The upper baking plate of a hinged waffle iron also carries the lid's controls. Heights start at the plane where the plates meet; y points to the hinge.

Requirements:
- Bake a waffle 175 mm across, 6 mm deep on this side, against studs on a 14 mm pitch. Surface 190 to 220 °C.
- Hold a 6.5 mm tubular heater on a 64 mm radius loop.
- Support a steel lid shell: its lip rests at height 6.5, its inside is 39.2 high at the centre.
- Take the control housing's M4 screws through the shell: upright at (±14, 78), level at (±28, 95, 23).
- Seat a thermostat at height 17, screwed at (0, 50), spindle at (0, 78).
- Hold a 240 °C fuse, 6.5 mm across, cooler than the plate, and a 6 mm sleeve of leads.
- Anchor two front brackets at 94.6 mm radius, 16° either side of the front, by screws from below; each pulls with 32 N.
- Earth the shell at (38, 70).
- 100,000 a year.

So many fixings at different heights point to one die casting, in A380 aluminium with a PTFE coat. The floor is 2.5 mm, with studs hollow behind, except at the edge and where something else stands. The heater lies in a cast channel whose lips are pressed over it.

The housing posts and the earth post rise to the shell's inner face, so their screws clamp the thin steel against solid metal. A separate 5 mm strut stops 0.4 mm short of the crown and backs it if the lid is pushed.

The thermostat sits on an 8 mm boss and a notched rib, which carries heat to it and keeps it from turning. The fuse's saddle is only 2.5 mm thick and stands 6.5 mm off the plate's back, so the fuse runs cooler than the plate. The leads get a higher saddle, clear of the heater.

The front brackets stand on pads over the overflow moat. Their screws enter from the moat, outside the waffle, with their heads on 6 mm seats.

The model, in build123d:

```python
"""Upper plate."""

from functools import cache
from math import hypot, radians, sqrt, tan
from build123d import *

MEET_Z = 57
PLATE_R = 103.5
RIM_GAP = 0.5
RIM_PARTING = 1.5
UPPER_RIM = 6.5
WAFFLE_R, LAND_R, MOAT_R, GRID_FLOOR, PLATE_BACK, MOAT_FLOOR, MOAT_BACK = 87.5, 91, 99.5, 6, 8.5, 3, 5.5
STUD_PITCH, STUD_FIRST, STUD_TOP, STUD_H, STUD_SLOPE = 14, 10.5, 8, 4, 20
GATE_W, GATE_T = 28, 2.3  # flat land for the gate, on the rim by the hinge
HEATER_D, HEATER_R, LOBE_R, LEG_X, LEG_END, HEATER_Z = 6.5, 64, 18, 12, 5, 12.25
CHANNEL_W, GROOVE_D, LIP_CAST, LIP_STAKED = 11, 6.7, 3.2, 2.7  # the heater's channel; its lips above the heater's centre
BOSS_D = 8
FUSE_OFF = 8
FUSE_BOSS, FUSE_GAP, LEAD_BOSS, LEAD_GAP = (-38.5, 24.5, 21), 6, (-35, 73, 28), 5  # bosses of the two clips, and the room under each
STAT_Y = 50
STAT_Z = 17
STAT_FOOT = 1.2
STAT_W, STRUT_Y, STRUT_D = 12, 29.5, 5  # the thermostat's foot; the strut under the housing's front wall
LID_R = 100
LID_TOP = 96.7
CROWN_R = 750
SHOULDER_R = 5.5
LID_DRAFT = 1.5
FLARE_R = 1.5
LIP_Z = MEET_Z + UPPER_RIM
SHEET = 0.5
SHELL_EARTH = (38, 70)
GRIP_ANGLE = 16
BRACKET_W = 12
PLATE_SCREW_R = 94.6
PLATE_SEAT = 3.5
DIAL_Y = 78
WELL_SCREW_X = 14
REAR_X = 28
REAR_Z = 80
TAPPING_CLEAR = 3.4
UP = (Align.CENTER, Align.CENTER, Align.MIN)
SUB, CUT_TO = Mode.SUBTRACT, Mode.INTERSECT
SIDES = (1, -1)


def slope(angle):
    return tan(radians(angle))


def crown_z(r, inset=0.0):
    return LID_TOP - CROWN_R + sqrt((CROWN_R - inset) ** 2 - r * r)


def pegs(places, d, z0, z1, draft=2.0, mode=Mode.ADD):
    """Round bosses or cored holes: d across at z0, growing by the draft toward z1."""
    r0, r1 = d / 2, d / 2 + abs(z1 - z0) * slope(draft)
    with Locations([(x, y, min(z0, z1)) for x, y in places]):
        if draft:
            Cone(*((r0, r1) if z1 > z0 else (r1, r0)), abs(z1 - z0), align=UP, mode=mode)
        else:
            Cylinder(r0, abs(z1 - z0), align=UP, mode=mode)


def block(x, y, w, l, z0, z1, draft=1.0, r=0.0):
    """A drafted block: w by l at z0, growing toward z1."""
    with BuildPart(mode=Mode.PRIVATE) as part:
        for z, grow in ((z0, 0), (z1, abs(z1 - z0) * slope(draft))):
            with BuildSketch(Plane((x, y, z))):
                RectangleRounded(w + 2 * grow, l + 2 * grow, r + grow) if r else Rectangle(w + 2 * grow, l + 2 * grow)
        loft(ruled=True)
    return part.part


def outline(points):
    """A sketch's face through (u, v) corners; a third number rounds that corner."""
    with BuildSketch(mode=Mode.PRIVATE) as sketch:
        with BuildLine():
            Polyline([p[:2] for p in points], close=True)
        make_face()
        for u, v, r in (p for p in points if len(p) == 3):
            fillet(sketch.vertices().sort_by_distance((u, v, 0))[0], r)
    return sketch.sketch


def turned(points, angle=360):
    with BuildPart(mode=Mode.PRIVATE) as part:
        with BuildSketch(Plane.XZ):
            add(outline(points))
        revolve(revolution_arc=angle)
    return part.part


@cache
def heater_path():
    """Two lobes and a bow, in the plane of the channel."""
    x = LEG_X + LOBE_R
    y = -sqrt((HEATER_R - LOBE_R) ** 2 - x * x)
    out = HEATER_R / (HEATER_R - LOBE_R)
    with BuildLine(mode=Mode.PRIVATE) as path:
        Line((LEG_X, LEG_END), (LEG_X, y))
        ThreePointArc((LEG_X, y), (x, y - LOBE_R), (x * out, y * out))
        ThreePointArc((x * out, y * out), (0, HEATER_R), (-x * out, y * out))
        ThreePointArc((-x * out, y * out), (-x, y - LOBE_R), (-LEG_X, y))
        Line((-LEG_X, y), (-LEG_X, LEG_END))
    return Wire(path.edges()).moved(Pos(0, 0, HEATER_Z))


def across(t):
    """The plane across the heater at the share t of its length; its y is up."""
    way = heater_path() % t
    return Plane(heater_path() @ t, x_dir=Vector(0, 0, 1).cross(way), z_dir=way)


STEPS = [s * (STUD_FIRST + k * STUD_PITCH) for k in range(6) for s in SIDES]
STUDS = [(x, y) for x in STEPS for y in STEPS if hypot(x, y) < WAFFLE_R - 5]
WELL_SCREWS = [(s * WELL_SCREW_X, DIAL_Y) for s in SIDES]
WALL_R = LID_R - SHEET  # the shell's inner face at its lip
REAR_POST_Y = sqrt((WALL_R - (REAR_Z - LIP_Z) * slope(LID_DRAFT)) ** 2 - REAR_X ** 2)
GRIP_TURNS = [Rot(0, 0, s * GRIP_ANGLE) for s in SIDES]
PLATE_SCREWS = [tuple((turn * Pos(0, -PLATE_SCREW_R)).position)[:2] for turn in GRIP_TURNS]
SHELL_STUD = Plane((*SHELL_EARTH, crown_z(hypot(*SHELL_EARTH))), x_dir=(CROWN_R, 0, -SHELL_EARTH[0]), z_dir=(*SHELL_EARTH, CROWN_R))
DOWN, RUN_OUT = (0, 0, -1), 1.2
UPPER_HOLES = [*[(p, DOWN, 8.5) for p in (FUSE_BOSS, LEAD_BOSS, (0, STAT_Y, STAT_Z))],
               *[((x, y, crown_z(hypot(x, y), SHEET) - MEET_Z), DOWN, 9.5) for x, y in WELL_SCREWS],
               (tuple(SHELL_STUD.offset(-SHEET).origin - (0, 0, MEET_Z)), tuple(-SHELL_STUD.z_dir), 8.5),
               *[((s * REAR_X, REAR_POST_Y, REAR_Z - MEET_Z), (0, -1, 0), 12) for s in SIDES]]


def tapped(at, way, depth):
    return Plane(at, z_dir=way) * turned([(0, -1), (2, -1), (2, depth), (1.65, depth), (1.65, depth + RUN_OUT), (0, depth + RUN_OUT + 1)])


def stud(w, l, height, lean):
    """It hangs from the grid's floor, rounded at its crest and its root."""
    floor = GRID_FLOOR + 0.03
    with BuildPart() as part:
        add(block(0, 0, w, l, GRID_FLOOR - height, floor, lean))
        add(block(0, 0, w + 5, l + 5, floor, floor + 0.5, 0))
        root = [e for e in part.edges().filter_by_position(Axis.Z, floor - 0.01, floor + 0.01) if abs(e.center().X) < w / 2 + 2 and abs(e.center().Y) < l / 2 + 2]
        fillet([*root, *part.edges().group_by(Axis.Z)[0]], 0.8)
    return part.part


@cache
def waffle_grid():
    """The studs, trimmed to the waffle's edge, and the cross that scores its quarters."""
    one, rib = stud(STUD_TOP, STUD_TOP, STUD_H, STUD_SLOPE), stud(2, 2 * WAFFLE_R + 1, GRID_FLOOR - 1, 12)
    edge = turned([(0, 0), (WAFFLE_R - 7.5, 0), (WAFFLE_R - 5, GRID_FLOOR + 1), (0, GRID_FLOOR + 1)])
    rib &= turned([(0, 0), (WAFFLE_R + 0.5, 0), (WAFFLE_R - 1, GRID_FLOOR + 1), (0, GRID_FLOOR + 1)])
    return [rib, Rot(0, 0, 90) * rib, *(Pos(p) * one & edge if hypot(*p) > WAFFLE_R - 15 else Pos(p) * one for p in STUDS)]


def channel(staked):
    """The heater's channel across: cast open, then both lips are pressed over the heater along its whole length."""
    half, foot, groove = CHANNEL_W / 2, PLATE_BACK - HEATER_Z - 0.03, GROOVE_D / 2
    wall = [(half + 1.3, foot - 0.5), (half + 1.3, foot), (half + 0.2, foot, 0.8), (half - 0.2, 0.8), (half - 1.6, LIP_STAKED) if staked else (half - 0.4, LIP_CAST)]
    with BuildSketch(mode=Mode.PRIVATE) as section:
        add(outline(wall + [(-x, *rest) for x, *rest in reversed(wall)]))
        if staked:
            Circle(HEATER_D / 2, mode=SUB)
        else:
            with Locations((0, groove - HEATER_D / 2)):
                Circle(groove, mode=SUB)
                add(outline([(-groove, 0), (groove, 0), (groove + 0.25, 4), (-groove - 0.25, 4)]), mode=SUB)
    return section.sketch


def plate(rim, bosses, holes, staked, drilled):
    """Baking face down: grid, sealing land, overflow moat and rim; behind, hollow studs and the heater's channel."""
    pocket = block(0, 0, 4, 4, PLATE_BACK - STUD_H, PLATE_BACK + 0.5, STUD_SLOPE, 1)
    hollow = [p for p in STUDS if hypot(*p) < WAFFLE_R - 10 and heater_path().distance_to((*p, HEATER_Z)) > CHANNEL_W
              and all(boss.distance_to((*p, PLATE_BACK)) > 5.5 for boss in bosses)]
    with BuildPart() as part:
        # the rim's softened edges are chamfers
        add(turned([(0, GRID_FLOOR), (WAFFLE_R - 2.5, GRID_FLOOR, 1.5), (WAFFLE_R, 0, 0.8), (LAND_R, 0, 0.8), (LAND_R + 1.5, MOAT_FLOOR, 1.5),
                    (MOAT_R - 3, MOAT_FLOOR), (MOAT_R, RIM_GAP), (PLATE_R - 0.8, RIM_GAP), (PLATE_R, RIM_PARTING),
                    (PLATE_R - 0.25, rim - 0.7), (PLATE_R - 1, rim), (MOAT_R + 0.9, rim), (MOAT_R + 0.5, MOAT_BACK, 0.6), (WAFFLE_R + 1.5, MOAT_BACK, 1), (WAFFLE_R - 0.5, PLATE_BACK), (0, PLATE_BACK)]))
        add(block(0, PLATE_R - 1.2, GATE_W + 1, 2.5, RIM_PARTING, RIM_PARTING + GATE_T, 0))
        with PolarLocations(WAFFLE_R + 2, 4, 45):  # steam vents across the land
            add(block(0, 0, 8, 6, 0.9, -1, 30), mode=SUB)
        with BuildSketch(across(0)):
            add(channel(staked))
        sweep(path=heater_path())
        add(bosses)
    return part.part.fuse(*waffle_grid()).cut(*(Pos(p) * pocket for p in hollow), *(tapped(*h) for h in holes if drilled))


@cache
def lid_form(inset, reach):
    """All that lies inside the shell's outer face (inset 0) or inner face (inset SHEET), with the lip drawn out to reach."""
    lip, foot = LIP_Z + SHEET - inset, LID_R - inset
    edge = foot - (crown_z(foot, inset) - lip) * slope(LID_DRAFT)
    with BuildPart(mode=Mode.PRIVATE) as form:
        with BuildSketch(Plane.XZ) as profile:
            with BuildLine():
                ThreePointArc(*[(r, crown_z(r, inset)) for r in (0, edge / 2, edge)])
                Polyline((edge, crown_z(edge, inset)), (foot, lip), (150, lip), (150, 20), (0, 20), (0, crown_z(0, inset)))
            make_face()
            fillet(profile.vertices().sort_by_distance((edge, crown_z(edge), 0))[0], SHOULDER_R - inset)
            fillet(profile.vertices().sort_by_distance((foot, lip, 0))[0], FLARE_R + inset)
            Rectangle(2 * reach, 400, mode=CUT_TO)
        revolve()
    return form.part


staked = True
drilled = True

with BuildPart() as bosses:
    pegs(WELL_SCREWS, BOSS_D, LID_TOP - MEET_Z, PLATE_BACK - 1, 1.5)
    pegs([SHELL_EARTH], BOSS_D + 0.5, LID_TOP - MEET_Z, PLATE_BACK - 1, 1.5)
    for side in SIDES:
        add(block(side * REAR_X, 93.5, BOSS_D, 12, REAR_Z + 4 - MEET_Z, MOAT_BACK - 1, 1.5, 1.5))
    for turn in GRIP_TURNS:  # pads for the handle's brackets
        add(turn * block(0, -PLATE_SCREW_R, BRACKET_W - 2, 7, PLATE_BACK, MOAT_BACK - 1, 3, 1))
    add(Pos(0, 0, -MEET_Z) * lid_form(SHEET, WALL_R), mode=CUT_TO)  # these posts reach the inside of the shell
    pegs([(0, STRUT_Y)], STRUT_D, crown_z(STRUT_Y, SHEET) - MEET_Z - 0.4, PLATE_BACK)  # backs the shell when the lid is pushed on its stop
    add(block(0, DIAL_Y, 2 * WELL_SCREW_X, 2.5, STAT_Z + STAT_FOOT, PLATE_BACK - 1, 2))  # its notch carries the thermostat under the dial
    add(block(0, DIAL_Y, STAT_W + 0.6, 6, STAT_Z, STAT_Z + 2, 5), mode=SUB)
    pegs([(0, STAT_Y)], BOSS_D, STAT_Z, PLATE_BACK)
    for (x, y, z), gap in ((FUSE_BOSS, FUSE_GAP), (LEAD_BOSS, LEAD_GAP)):  # saddles hold the fuse and the leads off the plate and its heater
        pegs([(x, y)], BOSS_D, z, PLATE_BACK - 1)
        add(block(x + FUSE_OFF - 1, y, 8, 2.5, z - gap, PLATE_BACK - 1, 2))
with BuildPart() as upper:
    add(plate(UPPER_RIM, bosses.solids(), UPPER_HOLES, staked, drilled))
    pegs(PLATE_SCREWS, 6, PLATE_SEAT, 0, 3, SUB)  # their screws come from the moat, outside the waffle
    pegs(PLATE_SCREWS, TAPPING_CLEAR, PLATE_SEAT, PLATE_BACK, 3, SUB)

result = upper.part
```
